Needed: the driven gear of the slow speed in a hand-cranked sausage stuffer, 3,000 a year. Distances run along the shaft from the machine's middle plane.

- It turns with a 32 mm shaft, which has a 5 mm cross hole at 43 mm for a pin 40 mm long.
- Its partner has 12 teeth, module 1.25, 20 degrees, shift +0.3, at 24 to 39 mm. The axes are 31.25 mm apart, and the ratio is 38 to 12.
- The partner measures 18.3 mm over its tips and is slid in endwise from the outer side after this gear is in place.
- Housing walls stand at 23.5 and 53 mm.
- The worst torque on this gear is 53 Nm, from a hard push on a blocked machine.
- It runs slowly, in grease, by hand.

At 53 Nm the teeth carry 53 / 0.02375 = 2.2 kN. Over a 14 mm face and module 1.25 that is 128 MPa before the tooth's form factor of about three, so near 400 MPa at the root. That calls for case-hardening steel 16MnCr5, hobbed, hardened and ground.

The 38 teeth have a shift of −0.3, which balances the partner's and keeps the axes at 31.25 mm. Beside them a hub brings the length to 26 mm and takes the cross pin, 8 mm from its end. Each end of the pin carries 53 / 0.032 = 1.7 kN in shear, which a heavy-duty 5 mm spring pin bears several times over.

The hub is 42 mm across. That is below the 43.6 mm tooth root, so the hob runs clear, and it leaves 1.1 mm for the partner to slide past. It also covers the 40 mm pin. The bore's edges are chamfered to start on the shaft.

CAD program (CadQuery, mm):

```python
"""Large gear. z = 0 is its toothed end, 25 mm from the machine's middle plane; z points outward, to the hub's end."""

from math import acos, cos, pi, radians, sin, tan
import cadquery as cq

PRESSURE_ANGLE = 20
SHIFT = 0.3
BACKLASH = 0.1
GEAR_MODULE = 1.25
GEAR_TEETH = 38
FAST_D = 32
GEAR_X, GEAR_W, GEAR_L, GEAR_HUB_D = 25, 14, 26, 42
CROSS_PIN_D = 5
CROSS_PIN_EDGE = 8
CROSS_PIN_X = GEAR_X + GEAR_L - CROSS_PIN_EDGE
EDGE = 0.5
SIDES = (-1, 1)


def tip_d(module, teeth, shift):
    return module * (teeth + 2 + 2 * shift)


def gear_outline(module, teeth, shift):
    """Involute spur gear with a tooth on +x."""
    angle, pitch_r, tip_r = radians(PRESSURE_ANGLE), module * teeth / 2, tip_d(module, teeth, shift) / 2
    base_r, root_r = pitch_r * cos(angle), pitch_r + (shift - 1.25) * module
    half = (module * (pi / 2 + 2 * shift * tan(angle)) - BACKLASH) / (2 * pitch_r) + tan(angle) - angle
    start_r = max(base_r, root_r + 0.35 * module)
    flank = [(r, half - tan(acos(base_r / r)) + acos(base_r / r)) for r in (start_r + (tip_r - start_r) * i / 5 for i in range(6))]
    foot = flank[0][1] + 0.25 * module / root_r

    def at(r, a):
        return cq.Vector(r * cos(a), r * sin(a), 0)

    tooth = []
    for s in SIDES:
        side = cq.Edge.makeSpline([at(r, s * a) for r, a in reversed(flank)])
        tooth += [side, cq.Edge.makeTangentArc(side.endPoint(), side.tangentAt(1), at(root_r, s * foot))]
    tooth.append(cq.Edge.makeThreePointArc(at(tip_r, -flank[-1][1]), at(tip_r, 0), at(tip_r, flank[-1][1])))
    tooth.append(cq.Edge.makeThreePointArc(at(root_r, foot), at(root_r, pi / teeth), at(root_r, 2 * pi / teeth - foot)))
    return cq.Wire.assembleEdges(
        [edge.rotate(cq.Vector(0, 0, 0), cq.Vector(0, 0, 1), 360 * k / teeth) for k in range(teeth) for edge in tooth]
    )


gear = (
    cq.Workplane(obj=gear_outline(GEAR_MODULE, GEAR_TEETH, -SHIFT))
    .toPending()
    .extrude(GEAR_W)
    .union(cq.Workplane("XY").circle(GEAR_HUB_D / 2).extrude(GEAR_L))
    .faces(">Z")
    .workplane()
    .hole(FAST_D)
)
gear = gear.edges("%CIRCLE").filter(lambda e: abs(e.radius() - FAST_D / 2) < 1e-6).chamfer(EDGE)

cross_pin = (
    cq.Workplane("YZ", origin=(0, 0, CROSS_PIN_X - GEAR_X))
    .circle(CROSS_PIN_D / 2)
    .extrude(GEAR_HUB_D, both=True)
)

result = gear.cut(cross_pin)
```
